Front plate of an open equipment cage at a telescope's tail. It bolts the cage to a flat metal block ahead of it.

All positions count from the centre line:
- Four M8 screws on a 144 mm square go forward through clearance holes in the block, into a tapped plate ahead of it. Their heads sit on this part's rear face.
- A 160 mm round passage must stay open.
- Four aluminium bars, 25 mm square, are welded to the rear face, centred on a 226 mm square. They carry everything behind.
- The loaded cage weighs 26 kg, with its centre 165 mm behind the front face, and tips from level to upright.
- The front face must still lie flat after welding.

Needed: six a year, for damp outdoor air.

The moment is small, 26 × 9.81 × 0.165 = 42 Nm, so flatness after welding sets the thickness. All the welds are on one face and pull the plate hollow; 20 mm resists that far better than thin sheet.

The bars reach 125.5 mm from the centre. I make the plate 262 mm square, so a 5.5 mm ledge remains outside them for the fillet weld. The corners are rounded by 5 mm. Between the bars and the M8 heads there is 34 mm, enough for a socket key. The 9 mm screw holes stay 17 mm clear of the passage.

It is a flat shape with round holes, cut by laser from 6061 plate, the alloy of the bars too. Only the four 9 mm holes are drilled: they are narrower than half the plate's thickness, and a laser would leave them rough and tapered. Thickness lessens the welds' pull but does not cancel it, so the front face is skimmed flat once the cage is welded, by 0.5 mm at most. Anodising follows.

The model, in CadQuery:

```python
"""Cage plate."""

import cadquery as cq


def grid(xs, ys):
    return [(x, y) for x in xs for y in ys]


def pm(*sizes):
    return [way * s for s in sizes for way in (-1, 1)]


CLEAR = {3: 3.4, 4: 4.5, 5: 5.5, 6: 6.6, 8: 9, 10: 11, 12: 13.5}  # ISO 273
CAGE_PLATE_T = 20
CAGE_HALF = 128
CAGE_SCREWS = grid(pm(72), pm(72))
REAR_BORE_R = 80

plate = (
    cq.Workplane("XY")
    .rect(2 * CAGE_HALF + 6, 2 * CAGE_HALF + 6)
    .extrude(CAGE_PLATE_T)
    .edges("|Z")
    .fillet(5)
)

# Round holes
plate = plate.cut(cq.Workplane("XY").circle(REAR_BORE_R).extrude(CAGE_PLATE_T))
plate = plate.cut(
    cq.Workplane("XY")
    .pushPoints(CAGE_SCREWS)
    .circle(CLEAR[8] / 2)
    .extrude(CAGE_PLATE_T)
)

result = plate
```
